For demonstrations a robot carries a light dummy carton. A spacer holds the carton away from the plate on the robot's tool flange.

- The plate and the carton's back wall are parallel, 106 mm apart, and centred on one axis.
- Four M6 screws, 130 mm long, with 22 mm washers under their heads, run from inside the carton, through the spacer and the plate, into threads behind. They lie on an 82 mm circle.
- The back wall is thin, brittle plastic and needs broad support round the screws.
- The carton weighs about 1.6 kg, with its centre 95 mm beyond the back wall. It is swung about quickly.
- The robot's wrist carries all of it, so weight counts.
- It is in plain view.
- One for each robot, 100 a year.

Long screws can clamp the whole stack, so the spacer needs no threads of its own: just two flat, parallel ends and four holes. A ring does that and supports the brittle wall all round each screw.

It is turned from thick 6061 tube, 104 mm outside and 64 mm inside, so the 82 mm screw circle runs near the middle of the 20 mm wall. The open middle saves about 0.9 kg against a solid bar and leaves 1.4 kg.

The holes are 9 mm for M6 screws. Over 106 mm a drill wanders, and the extra clearance lets all four screws still find their threads. Both outer edges have 0.5 mm chamfers. Indoors the bare aluminium needs no coating.

CAD program (build123d, mm):

```python
"""Box post."""

import math
from collections import namedtuple
from build123d import *

PITCH = {3: 0.5, 4: 0.7, 5: 0.8, 6: 1, 8: 1.25, 10: 1.5, 12: 1.75, 16: 2, 20: 2.5}
CORE = {3: 2.5, 4: 3.3, 5: 4.2, 6: 5, 8: 6.8, 10: 8.5, 12: 10.2, 16: 14, 20: 17.5}
DRILL_POINT = 140
WAYS = {"+X": (1, 0, 0), "-X": (-1, 0, 0), "+Y": (0, 1, 0), "-Y": (0, -1, 0), "+Z": (0, 0, 1), "-Z": (0, 0, -1)}
Holes = namedtuple("Holes", "at d depth tap blind bore sink ream point", defaults=(0, False, None, 0, False, DRILL_POINT))


def axis(way, x=0, y=0, z=0):
    return Location(Plane((x, y, z), x_dir=(0, 1, 0) if way[1] == "X" else (1, 0, 0), z_dir=WAYS[way]))


def polar(r, angle):
    return r * math.cos(math.radians(angle)), r * math.sin(math.radians(angle))


def ring(place, circle, count, start=None):
    first = 180 / count if start is None else start
    return [place * Pos(*polar(circle / 2, first + 360 * k / count)) for k in range(count)]


def core_of(holes):
    """The drill that goes first, and how deep its full diameter runs."""
    if holes.tap:
        return CORE[holes.tap], holes.depth + 3 * PITCH[holes.tap] * holes.blind
    return holes.d - 0.2 * holes.ream, holes.depth + 1.5 * (holes.ream and holes.blind)


def point_of(d, angle=DRILL_POINT):
    return d / 2 / math.tan(math.radians(angle / 2))


def outline(points):
    """A face from corners (u, v) or (u, v, radius)."""
    with BuildSketch() as sketch:
        with BuildLine():
            Polyline(*[p[:2] for p in points], close=True)
        make_face()
        for u, v, radius in [p for p in points if len(p) > 2]:
            fillet(sketch.vertices().sort_by_distance((u, v, 0))[0], radius)
    face = sketch.face()
    return face if face.normal_at().Z > 0 else -face


def spun(points):
    """The solid of a half section (r, z) or (r, z, radius) about z."""
    return Solid.revolve(Plane.XZ * outline(points), 360, Axis.Z)


def turn(points, place=Pos(), mode=Mode.ADD):
    add(place * spun(points), mode=mode)


def drill(*patterns):
    for holes in patterns:
        r, (core, deep) = holes.d / 2, core_of(holes)
        mouth = [(r, 0)]
        if holes.bore:
            mouth = [(holes.bore[0] / 2, 0), (holes.bore[0] / 2, -holes.bore[1]), (r, -holes.bore[1])]
        if holes.sink:
            mouth = [(holes.sink / 2, 0), (r, r - holes.sink / 2)]
        step = [(core / 2, -holes.depth), (core / 2, -deep)] if deep > holes.depth else []
        tip = -deep - point_of(core, holes.point) * holes.blind
        with Locations(*holes.at):
            add(spun([(0, 0), *mouth, (r, -holes.depth), *step, (0, tip)]), mode=Mode.SUBTRACT)


def turned(profile, *holes):
    with BuildPart() as piece:
        turn(profile)
        drill(*holes)
    return piece.part


ADAPTER_R, ADAPTER_END, POST_CIRCLE = 52, 156, 82
TOOL_PLATE_T = 8
BOX_BACK = 270
POST_LENGTH = BOX_BACK - ADAPTER_END - TOOL_PLATE_T
BOX_POST = [(32, 0), (ADAPTER_R - 0.5, 0), (ADAPTER_R, 0.5), (ADAPTER_R, POST_LENGTH - 0.5), (ADAPTER_R - 0.5, POST_LENGTH), (32, POST_LENGTH)]
BOX_POST_HOLES = Holes(ring(axis("+Z", z=POST_LENGTH), POST_CIRCLE, 4), 9, POST_LENGTH)

result = turned(BOX_POST, BOX_POST_HOLES)
```
